This is the bottom layer of a holder that carries ten coated quartz rods, 1.0 mm thick and 152 mm long, from a spotting instrument into an upright solvent tank. From the holder's centre, the rods lie at x = -44 mm and every 8 mm to the right, centred lengthwise, with 4.5 mm of free sliding for loading; a needle touches them from above 51 mm in front of the centre. Two 4 mm pins at x = 44 mm, y = ±70 mm, full size over 0.7 mm of height, must place it within 0.05 mm sideways. It lies in a recess 0.7 mm deep, which leaves 0.3 mm of play round a frame 130 mm wide with four ears out to 170 mm: two along the front 10 mm, and two from 58 to 64 mm behind the centre; behind these the frame is 114 mm wide. A second stainless layer, 114 × 164 mm, is welded on top. 40 a year.

Each rod has to find its own middle, whatever its exact thickness. A slot of 0.7 mm does this: the 1.0 mm rod sinks 0.14 mm into it and rests on both edges. A slot wider than the rod would leave it loose.

The slots run from 76.5 mm in front of the centre to 80 mm behind it, which gives the rod its 4.5 mm of sliding. Between them a window of 108 × 130 mm leaves 130 mm of each rod free for needle and solvent.

The front pin has a round 4.1 mm hole and the rear pin a slot of the same width along the rods. Both hold sideways to ±0.05 mm, and small errors in the pins' spacing do not matter.

The sheet is 0.7 mm thick, the height of the pins' full diameter. Laser cutting makes outline, ears, slots and holes in one setting without a tool, and 304 stands the solvents and spot welds well.

The model, in build123d:

```python
"""Holder frame."""

from math import hypot
from build123d import *

UP = (0, 0, 1)
SIDES = (-1, 1)
STATION = 8
ROD_SLOT = 1.6
ROD_SEAT = 0.7  # a rod centres itself on the edges of this slot in the lower frame
SLOTS = [-44 + STATION * k for k in range(10)]
HOLDER_L = 164
HOLDER_T = 0.7
LOCATORS = [(44, side * 70) for side in SIDES]
LOCATOR_HOLE, LOCATOR_SLOT = 4.1, 1.5  # a hole in front and a slot behind keep the rods within 0.05 of their stations
ROD_ROOM = (-76.5, 80)
HOLDER_W, COMB_W, EARS_W, WINDOW_W, WINDOW_L = 130, 114, 170, 108, 130
FRONT_EAR, REAR_EAR, REAR_EAR_Y, EAR_R = 10, 6, 58, 2.5
MOUTH_W, MOUTH_L = 3.5, 4


def vertices_near(sketch, *points):
    return [min(sketch.vertices(), key=lambda v: hypot(v.X - x, v.Y - y)) for x, y in points]


def holder_outline(grow=0.0, run_out=0.0):
    """The holder frame with its four ears; grown, it is the recess that takes it."""
    front, ear = -HOLDER_L / 2 - run_out, REAR_EAR_Y + REAR_EAR
    half = [(EARS_W / 2, front), (EARS_W / 2, FRONT_EAR - HOLDER_L / 2), (HOLDER_W / 2, FRONT_EAR - HOLDER_L / 2), (HOLDER_W / 2, REAR_EAR_Y),
            (EARS_W / 2, REAR_EAR_Y), (EARS_W / 2, ear), (COMB_W / 2, ear), (COMB_W / 2, HOLDER_L / 2)]
    with BuildSketch() as outline:
        Polygon(*half, *((-x, y) for x, y in reversed(half)), align=None)
        fillet([v for v in outline.vertices() if abs(v.X) > EARS_W / 2 - 1], EAR_R)
        fillet(vertices_near(outline, *((side * x, y) for side in SIDES for x, y in (half[2], half[3], half[6], half[7]))), 1)
        if grow:
            offset(amount=grow)
    return outline.sketch


def holder_openings(slot, ends, mouths=False, pin_hole=None):
    """The window, a slot for each rod between these ends, and the hole and slot for the pins."""
    mouth = [(ROD_SLOT / 2, -WINDOW_L / 2 - MOUTH_L), (MOUTH_W / 2, -WINDOW_L / 2), (MOUTH_W / 2, WINDOW_L / 2), (ROD_SLOT / 2, WINDOW_L / 2 + MOUTH_L)]
    with BuildSketch() as openings:
        RectangleRounded(WINDOW_W, WINDOW_L, 1)
        with Locations([(x, sum(ends) / 2) for x in SLOTS]):
            Rectangle(slot, ends[1] - ends[0])
        if mouths:
            with Locations([(x, 0) for x in SLOTS]):
                Polygon(*mouth, *((-x, -y) for x, y in mouth), align=None)
        if pin_hole:
            with Locations(LOCATORS[0]):
                Circle(pin_hole / 2)
            with Locations(LOCATORS[1]):
                SlotCenterToCenter(LOCATOR_SLOT, pin_hole, rotation=90)
    return openings.sketch


outline, openings = holder_outline(), holder_openings(ROD_SEAT, ROD_ROOM, pin_hole=LOCATOR_HOLE)
with BuildPart() as part:
    extrude(outline, amount=HOLDER_T, dir=UP)
    extrude(openings, amount=HOLDER_T, dir=UP, mode=Mode.SUBTRACT)

result = part.part
```
